This skin closes a robot's torso from behind and carries its emergency stop. Technicians take it off to reach a circuit board. Positions are from the belt's top edge, in the upright seam plane where it meets the chest skin.

- Fixing points: M4 threads 38 mm to each side, at heights 23 and 199. All four faces lie 87.5 mm behind the seam. The upper pair are stiff posts.
- Stop button: 22 mm type with key notch, at height 199 on the centre line. People hit it with the palm.
- Two 40 mm loudspeakers behind the skin, 23 mm to each side, at height 55.
- Shoulder sleeves, 87 mm thick, leave sideways at height 245, centred on the seam.
- An 86 mm neck rises at the top.
- It should look like a shirt; 100 a year.

All four fixing points share one plane, so I form a flat into the rounded back there. Its outside is 90 mm behind the seam, and with a 2.5 mm wall its inside lies on posts and threads. Button and loudspeakers use the same flat and need no shaped washers.

The skin is vacuum-formed ABS, which needs only a simple tool at this volume. Its widest line is the seam, so it draws off backwards.

The stop button sits midway between the two posts. A blow then travels 38 mm through the skin to a post on either side instead of denting a free panel. Its hole is 22.3 mm, with a 3.2 mm notch that keeps the button from turning.

Seven 5 mm holes in front of each loudspeaker let the sound out. Four screws free the whole skin, and the 90 mm armholes let it slide straight back past the sleeves. The leads of button and loudspeakers still hold it then, and must be unplugged before it is carried away.

CAD program (build123d, mm):

```python
"""Back. The belt's top edge, from which the brief measures heights, is at z = 981 here; the seam is at y = 8, and +y leads backwards."""

import math
from bisect import bisect
from functools import cache
from itertools import accumulate
from build123d import *

ADD, CUT, KEEP = Mode.ADD, Mode.SUBTRACT, Mode.INTERSECT
FAR = 2000


def about(size, middle=0):
    return middle - size / 2, middle + size / 2


def polar(r, angle):
    return r * math.cos(math.radians(angle)), r * math.sin(math.radians(angle))


def both_sides(points):
    return [*points, *[(-x, *rest) for x, *rest in reversed(points) if x]]


def facing(origin, way, x=None):
    """The place at origin whose +Z points that way."""
    return Plane(Vector(origin), x_dir=x, z_dir=Vector(way)).location


MIDDLE = 8  # y of the shoulder axes, the neck and the seam between chest and back
TORSO_ROWS = tuple((z, half, front, back, MIDDLE, n, n) for z, half, front, back, n in (
    (965, 144, -98, 101, 2.4), (1030, 141, -100, 102, 2.5), (1085, 139, -102, 103, 2.6), (1150, 144, -102, 106, 2.6), (1200, 152, -97, 107, 2.6),
    (1245, 158, -86, 103, 2.6), (1272, 158, -73, 93, 2.6), (1288, 146, -62, 83, 2.5), (1304, 110, -51, 71, 2.3), (1320, 68, -41, 59, 2.1), (1330, 46, -34, 51, 2)))
TORSO_BOTTOM, TORSO_TOP, TORSO_WALL, TORSO_SEAM = 981.5, 1320, 2.5, 0.4
SHOULDER_Z, ARMHOLE, ARMHOLE_X = 1226, 90, 163
BACK_FLAT = 98
TABLET = (260, 178)
TABLET_DEPTH = 28
TABLET_Y = -121
TABLET_Z = 1177
TABLET_TILT = 6
TABLET_PLACE = Pos(0, TABLET_Y, TABLET_Z) * Rot(90 - TABLET_TILT, 0, 0) * Pos(0, 0, -TABLET_DEPTH)
STOP_Z, STOP_HOLE, STOP_NOTCH, STOP_NOTCH_AT = 1180, 22.3, 3.2, 11.4  # IEC 60947-5-1 panel hole with its key notch
LIP_SCREWS = both_sides([(38, 1004)])
POST_SCREWS = both_sides([(38, STOP_Z)])
BACK_SCREWS = LIP_SCREWS + POST_SCREWS
SPEAKER_SPOTS = ((-23, 1036), (23, 1036))
GRILLE = [(0, 0), *(polar(11, 60 * k) for k in range(6))]


def rod(d, a, b, mode=ADD):
    way = Vector(b) - Vector(a)
    add(Solid.make_cylinder(d / 2, way.length, Plane(Vector(a), z_dir=way)), mode=mode)


def block(xs=(-FAR, FAR), ys=(-FAR, FAR), zs=(-FAR, FAR), mode=ADD):
    low, high = zip(sorted(xs), sorted(ys), sorted(zs))
    add(Solid.make_box(*(b - a for a, b in zip(low, high)), Plane(low)), mode=mode)


@cache
def row_at(rows, z):
    """The sizes at height z, on curves that pass through the rows and never overshoot them."""
    def slope(i, j):
        steps = [(rows[n + 1][j] - rows[n][j], rows[n + 1][0] - rows[n][0]) for n in (i - 1, i) if 0 <= n < len(rows) - 1]
        (p, g), (q, h) = steps[0], steps[-1]
        return 3 * (g + h) / ((2 * h + g) * g / p + (h + 2 * g) * h / q) if p * q > 0 else 0

    k = min(max(bisect([r[0] for r in rows], z) - 1, 0), len(rows) - 2)
    h = rows[k + 1][0] - rows[k][0]
    t = (z - rows[k][0]) / h
    return [(1 + 2 * t) * (1 - t) ** 2 * rows[k][j] + t * t * (3 - 2 * t) * rows[k + 1][j] + h * t * (1 - t) * ((1 - t) * slope(k, j) - t * slope(k + 1, j))
            for j in range(1, len(rows[0]))]


def skin(rows, z, turn):
    """The point of a sculpted body at height z, so many degrees from its front toward +x."""
    half, front, back, mid, full_front, full_back, *shift = row_at(rows, z)
    c, s = polar(1, turn)
    deep, n = (mid - front, full_front) if c > 0 else (back - mid, full_back)
    r = (abs(c) ** n + abs(s) ** n) ** (-1 / n)
    return Vector(sum(shift) + half * r * s, mid - deep * r * c, z)


def normal(rows, z, turn):
    return (skin(rows, z, turn + 0.1) - skin(rows, z, turn - 0.1)).cross(skin(rows, z + 0.1, turn) - skin(rows, z - 0.1, turn)).normalized()


def evenly(values, points, count):
    """The values at count even steps along the line through their points."""
    run = [0, *accumulate((b - a).length for a, b in zip(points, points[1:]))]
    spots = [(min(bisect(run, s := run[-1] * k / count), len(run) - 1) - 1, s) for k in range(count + 1)]
    return [values[i] + (values[i + 1] - values[i]) * (s - run[i]) / (run[i + 1] - run[i]) for i, s in spots]


def section(rows, z, wall=0, count=32):
    """The outline at height z, one wall under the skin."""
    turns, points = range(180, 541, 3), []
    for turn in evenly(turns, [skin(rows, z, t) for t in turns], count)[:-1]:
        n = normal(rows, z, turn)
        points.append(skin(rows, z, turn) - Vector(n.X, n.Y) * wall / (1 - n.Z ** 2))
    return Wire(Edge.make_spline(points, periodic=True, parameters=list(range(count + 1))))


@cache
def lofted(rows, z0, z1, wall=0, count=16, edge=0):
    """A sculpted body from z0 to z1, one wall under its skin; edge is the radius of its top."""
    heights = [z0 + (z1 - 2.2 * edge - z0) * k / 100 for k in range(101)]
    rim = [(edge - wall, -0.6 * edge), (edge - wall, -0.25 * edge), *(polar(edge - wall, 15 * k) for k in range(7))]
    return Solid.make_loft([section(rows, z, wall) for z in evenly(heights, [skin(rows, z, 75) for z in heights], count)]
                           + [section(rows, z1 - edge + up, edge - out) for out, up in rim if edge])


def drill_through(holes, wall):
    add([at * Rot(0, 0, 45) * Solid.make_cylinder(d / 2, wall + 4, Plane.XY.offset(-wall - 2)) for at, d in holes], mode=CUT)


@cache
def torso_body(wall=0):
    """The whole shirt, chest and back, with its armholes, the flat for the back's screws and one on the chest for a tablet; it runs on past the trim lines."""
    with BuildPart() as body:
        add(lofted(TORSO_ROWS, TORSO_BOTTOM - 12, TORSO_TOP + 5, wall, 36))
        rod(ARMHOLE + 2 * (TORSO_WALL - wall), (-ARMHOLE_X - 8, MIDDLE, SHOULDER_Z), (ARMHOLE_X + 8, MIDDLE, SHOULDER_Z))
        block(ys=(BACK_FLAT - wall, FAR), mode=CUT)
        with Locations(TABLET_PLACE):
            block(about(TABLET[0]), about(TABLET[1]), (-wall, 50), CUT)
    return body.part


def torso_shell(side):
    add(torso_body())
    block(about(2 * ARMHOLE_X), (MIDDLE + side * TORSO_SEAM / 2, MIDDLE + side * 300), (TORSO_BOTTOM, TORSO_TOP), KEEP)
    add(torso_body(TORSO_WALL), mode=CUT)


def back_holes():
    flat = lambda x, z: facing((x, BACK_FLAT, z), (0, 1, 0))
    return [*((flat(*spot), 4.5) for spot in BACK_SCREWS), (flat(STOP_NOTCH_AT, STOP_Z), STOP_NOTCH), (flat(0, STOP_Z), STOP_HOLE),
            *((flat(x + u, z + v), 5) for x, z in SPEAKER_SPOTS for u, v in GRILLE)]


@cache
def make_back():
    with BuildPart() as back:
        torso_shell(1)
        drill_through(back_holes(), TORSO_WALL)
    return back.part


result = make_back()
```
